- A dummy car inlet stands in a box on two posts. This part closes the box's open back and gives room to wire the inlet later.
- Datum: centre of the box's back face; depth measured away from the box.
- Opening in the box: 108 wide, 100 high.
- Pilot holes for 3.5 x 13 screws at 45 either side and 57 above and below, 11 deep.
- The inlet's body ends 29 in front of the back face. Leads need at least 60 behind it.
- The box's top is 64 above the datum, its bottom 64 below.
- Screws that clamp the box to its posts sit in the same face, 88 either side, in 11 mm holes; they must stay reachable.
- Dry room, no load, 50 a year, as cheap as possible.

The leads need depth, so this is a hood rather than a plate: 45 mm deep with a 4 mm back. Together with the 29 mm inside the box that leaves 70 mm behind the inlet. The box has no way out for the leads, and a closed hood would shut them in. So the hood's back has a 20 mm hole, 30 mm below the datum: three charging cores of 7 mm, as on the plug, measure 15 mm together.

It is 116 mm wide, which puts 4 mm walls beside the 108 mm opening and leaves the clamp screws free, more than 24 mm away. It is 128 mm high, level with the box at top and bottom.

The screws lie above and below the opening, so those two walls are 14 mm thick. Each screw's head sits at the bottom of a 7.5 mm well, on 4 mm of plastic. A common 13 mm screw then still bites 9 mm into the box, despite the hood's depth.

PETG printed with the back on the bed is the cheap way: the room is open upward and needs no support. The seats of the screw heads do hang over their wells, and round open holes their first rings would print on air. So each 3.8 mm hole has a 0.3 mm skin across it at the seat, which bridges the 7.5 mm well and is drilled out afterwards. The outer edges are rounded 4 mm, except round the bottom and where it meets the box.

CAD program (CadQuery, mm):

```python
"""Inlet cover. A hood behind the inlet, level with the box's top.
The brief's datum lies at (-38, 0, 357) here; depth runs along -X, and Z is up."""

import cadquery as cq

INLET_BOX_X = (-38, 47)
INLET_BOX_Z = (293, 421)
INLET_COVER = (45, 116)
INLET_WALL = 14
COVER_WALL = 4
COVER_SCREWS = (90, 114)
COVER_LEADS = (30, 20)  # the leads' hole: how far below the datum, and its diameter
SEAT_SKIN = 0.3  # closes each screw's hole at its seat, so that the seat prints as a bridge; drilled out afterwards

COVER_SIDE = cq.Plane(origin=(INLET_BOX_X[0], 0, sum(INLET_BOX_Z) / 2), xDir=(0, 1, 0), normal=(-1, 0, 0))
INLET_ROOM = (INLET_COVER[1] - 2 * COVER_WALL, INLET_BOX_Z[1] - INLET_BOX_Z[0] - 2 * INLET_WALL)

room = cq.Workplane(COVER_SIDE).rect(*INLET_ROOM).extrude(INLET_COVER[0] - COVER_WALL)
screws = cq.Workplane(COVER_SIDE).rarray(*COVER_SCREWS, 2, 2).circle(3.8 / 2).extrude(COVER_WALL - SEAT_SKIN)
heads = (
    cq.Workplane(COVER_SIDE)
    .workplane(offset=COVER_WALL)
    .rarray(*COVER_SCREWS, 2, 2)
    .circle(7.5 / 2)
    .extrude(INLET_COVER[0] - COVER_WALL)
)
leads = (
    cq.Workplane(COVER_SIDE)
    .center(0, COVER_LEADS[0])  # this plane's y points down
    .circle(COVER_LEADS[1] / 2)
    .extrude(INLET_COVER[0])
)

cover = (
    cq.Workplane(COVER_SIDE)
    .rect(INLET_COVER[1], INLET_BOX_Z[1] - INLET_BOX_Z[0])
    .extrude(INLET_COVER[0])
    .edges("(<X or >Z) and (not <Z) and (not >X)")
    .fillet(4)
    .cut(room)
    .cut(screws)
    .cut(heads)
    .cut(leads)
)

result = cover
```
